Please design the arm that rocks a bone saw's blade shaft. Datum: the shaft's axis, with distances toward the motor.

The shaft offers four flats, 10.2 mm across, with corners on a 12 mm round. Along the shaft, the arm fills a 6 mm space between a shoulder and a spacer, and that space sets the shaft's height. Room round the shaft is 21 mm across.

At 60 mm, a crowned bearing, 14 mm across and 5 mm wide, circles at 2.4 mm radius and must push the arm both ways. Between 11.7 and 50.5 mm the arm lies in a 16 mm bore, and it is fitted by passing its shaft end through that bore. A counterweight starts at 65 mm.

The shaft needs 10 N m each way, 200 times a second, so soften the knocks. The arm runs in grease, and sees 137 °C steam from outside only. We build 1,500 a year.

At 60 mm, 10 N m becomes 167 N on one side, then the other. Rolling contact and fatigue both call for a hard steel, so the arm is 420 stainless at 52 HRC.

It is a flat shape: laser-cut from plate, hardened, then ground to 6 mm, because thickness sets the shaft's height. The square and the tines are finished last.

Two tines leave 14.03 mm for the 14 mm bearing, which rolls on one and clears the other. Their tips flare to find it at assembly. A 2.4 mm slit back to 43 mm lets each tine give 0.05 to 0.06 mm. The stress at its root is 167 x 15.8 / (6 x 3.45² / 6) = 222 MPa.

The hub is 19 mm long but only 14.6 mm wide: with 6 mm of thickness its diagonal is 15.8 mm, which passes the 16 mm bore. Its hole is 10.17 mm square, for a press fit, and R1.8 corners clear the shaft's round.

The part in OpenSCAD (millimetres):

```openscad
// Fork.

$fn = 96;

NECK_END = 50.5;
SQUARE = 10.2;  // the fork drives the shaft by four ground flats between the journals
SQUARE_TOP = 3;
FORK_L = 60;
FORK_T = 2 * SQUARE_TOP;
ROLLER_D = 14;
HUB_D = 19;
HUB_W = 14.6;
HUB_SQUARE = SQUARE - 0.03;
HUB_R = 1.8;
TINE_GAP = ROLLER_D + 0.03;  // the greased bearing rolls on the tine that it pushes, clear of the other
TINE_OUT = 9.5;
TINE_END = FORK_L + 4;
TINE_ROOT = 2.5;
TINE_FLARE = 1.7;
CROTCH = FORK_L - 4;
SLIT_X = 43;
SLIT_W = 2.4;  // the slit lets a tine give 0.06 under full load, which softens each reversal
ARM_R = 4;
// the arm runs past the tine ends, which are cut square once its corners are round
FORK_ARM = [
    [0, 5],
    [NECK_END + 1, 4.6],
    [CROTCH - 0.5, TINE_OUT],
    [TINE_END + 2 * ARM_R, TINE_OUT]
];
eps = 0.01;

module round_outer(r) {
    offset(r = r) offset(delta = -r) children();
}

module round_inner(r) {
    offset(r = -r) offset(delta = r) children();
}

module hub() {
    intersection() {
        circle(d = HUB_D);
        square([2 * HUB_D, HUB_W], center = true);
    }
}

module arm() {
    round_outer(ARM_R)
        polygon(concat(
            [for (p = FORK_ARM) [p[0], -p[1]]],
            [for (i = [len(FORK_ARM) - 1 : -1 : 0]) FORK_ARM[i]]
        ));
}

module gap() {
    translate([CROTCH, -TINE_GAP / 2])
        round_outer(TINE_ROOT)
            square([20, TINE_GAP]);
}

module slit() {
    hull()
        for (x = [SLIT_X + SLIT_W / 2, CROTCH + SLIT_W])
            translate([x, 0])
                circle(d = SLIT_W);
}

module flare() {
    x0 = TINE_END - TINE_FLARE - eps;
    x1 = TINE_END + eps;
    y0 = TINE_GAP / 2 - eps;
    y1 = TINE_GAP / 2 + TINE_FLARE + eps;
    polygon([[x0, -y0], [x1, -y1], [x1, y1], [x0, y0]]);
}

module hole() {
    round_outer(HUB_R)
        square(HUB_SQUARE, center = true);
}

module fork() {
    linear_extrude(height = FORK_T, center = true)
        difference() {
            round_inner(ARM_R) {
                hub();
                arm();
            }
            translate([TINE_END, -2 * TINE_OUT])
                square(4 * TINE_OUT);
            gap();
            slit();
            flare();
            hole();
        }
}

fork();
```
